The left shoulder of a toy robot ends in a flat disc, 20.4 mm across, with an 8.1 mm hole in its middle. The wall there is 1.7 mm thick, with at least 10 mm of empty space behind it.

What we need is a round ornament that closes the hole:

1. It looks like a gold-coloured bolt head or hub on the black arm.
2. It stays on for good. A child may get a grip on it, and loose it would be small enough to swallow, so it must hold against a 90 N pull.
3. It has no sharp edge.
4. It may stand up to 10 mm proud of the disc, so that the toy still fits its box.
5. 200,000 a year.

The 90 N pull decides the fastening. An 8.0 mm spigot, 2 mm long, is glued into the hole. Over the 1.7 mm wall it has 43 mm² of glue in shear, so 90 N makes 2.1 MPa, and the seat around it adds more glue area.

The head is 12.6 mm across and covers the hole's edge by more than 2 mm all round. It stands 2.8 mm proud, low enough to be hard to grip. Its rim is rounded by 0.8 mm, and four short notches, 0.8 mm wide, make it look like a fitting.

It is moulded in ABS, which glues and paints well, then sprayed champagne gold. As a separate piece it needs no masking on the black arm. A hollow from behind leaves 2.0 mm under the face, so the middle doesn't sink. The mould parts at the seat and opens straight.

The part in build123d (millimetres):

```python
"""Shoulder cap, drawn in its place on the robot.

The axis of the hole runs along Z through X = 0, Y = 137.5. The face of the disc lies at Z = 52.8, and +Z points out of the shoulder.
"""

import cmath
import math
from functools import cache
from build123d import *

DRAFT = 2.0
BOSS_DRAFT = 0.6
SPIGOT_D = 3.8
SHOULDER_Y = 137.5
DRUM_END = 52.8
CAP_D, CAP_H, CAP_SPIGOT_D = 12.6, 2.8, 8.0


def tan(degrees):
    return math.tan(math.radians(degrees))


def spot(at, u, s):
    """A point given across and along a slanted axis."""
    p = complex(at[0], at[1]) + complex(u, s) * cmath.rect(1, math.radians(at[2]))
    return (p.real, p.imag)


def slanted(at, points):
    return [spot(at, *p) for p in points]


def oblong(x0, x1, y0, y1):
    return [(x0, y0), (x1, y0), (x1, y1), (x0, y1)]


def grown(points, by):
    """A polygon with each side moved outward."""
    p = [complex(*q) for q in points]
    way = math.copysign(1, sum((a.conjugate() * b).imag for a, b in zip(p, p[1:] + p[:1])))
    out = [-1j * way * (b - a) / abs(b - a) for a, b in zip(p, p[1:] + p[:1])]
    corners = [q + by * (m + n) / (1 + (m * n.conjugate()).real) for q, m, n in zip(p, out[-1:] + out, out)]
    return [(q.real, q.imag) for q in corners]


def flat(corners):
    return Face(Wire.make_polygon(corners))


def prism(points, z0, z1, draft=0.0):
    """A polygon drawn at z0 and carried to z1; it narrows on the way by its draft."""
    a = [Vector(*p, z0) for p in points]
    b = [Vector(*p, z1) for p in grown(points, -abs(z1 - z0) * tan(draft))]
    return Solid(Shell([flat(a), flat(b), *(flat([a[k - 1], a[k], b[k], b[k - 1]]) for k in range(len(a)))]))


def post(at, d, z0, z1, draft=BOSS_DRAFT):
    """A round boss or hole of diameter d at z0; it narrows toward z1 by its draft."""
    plane, high = Plane((*at, z0), x_dir=(0.6, 0.8, 0), z_dir=(0, 0, z1 - z0)), abs(z1 - z0)
    return Solid.make_cone(d / 2, d / 2 - high * tan(draft), high, plane) if draft else Solid.make_cylinder(d / 2, high, plane)


def turned(profile, at=(0, 0)):
    """A solid of revolution about Z from its outline (radius, z), closed to the axis at both ends."""
    corners = [(0, profile[0][1]), *profile, (0, profile[-1][1])]
    return Solid.revolve(flat([(at[0] + 0.6 * r, at[1] + 0.8 * r, z) for r, z in corners]), 360, Axis((*at, 0), (0, 0, 1)))


def spigot(at, z, to, d=SPIGOT_D):
    """The nose of a boss that ends at z, with a lead-in."""
    way = math.copysign(1, to - z)
    return turned([(d / 2 + abs(to - z) * tan(BOSS_DRAFT) * (abs(to - z) > 2.5), z - way * 0.5), (d / 2, to - way * 0.25), (d / 2 - 0.25, to)], at)


SHOULDER = (0, SHOULDER_Y)


@cache
def make_shoulder_cap():
    seat = DRUM_END
    with BuildPart() as cap:
        add(post(SHOULDER, CAP_D, seat, seat + CAP_H, 3))
        fillet(cap.edges().sort_by(Axis.Z)[-1], 0.8)
        add(spigot(SHOULDER, seat, seat - 2, CAP_SPIGOT_D))
        add(post(SHOULDER, CAP_SPIGOT_D - 2.4, seat - 3, seat + 0.8, DRAFT), mode=Mode.SUBTRACT)
        add([prism(slanted((*SHOULDER, turn), oblong(4.4, 7, -0.4, 0.4)), seat + CAP_H - 0.9, seat + CAP_H + 1, -5) for turn in (45, 135, 225, 315)], mode=Mode.SUBTRACT)
    return cap.part


result = make_shoulder_cap()
```
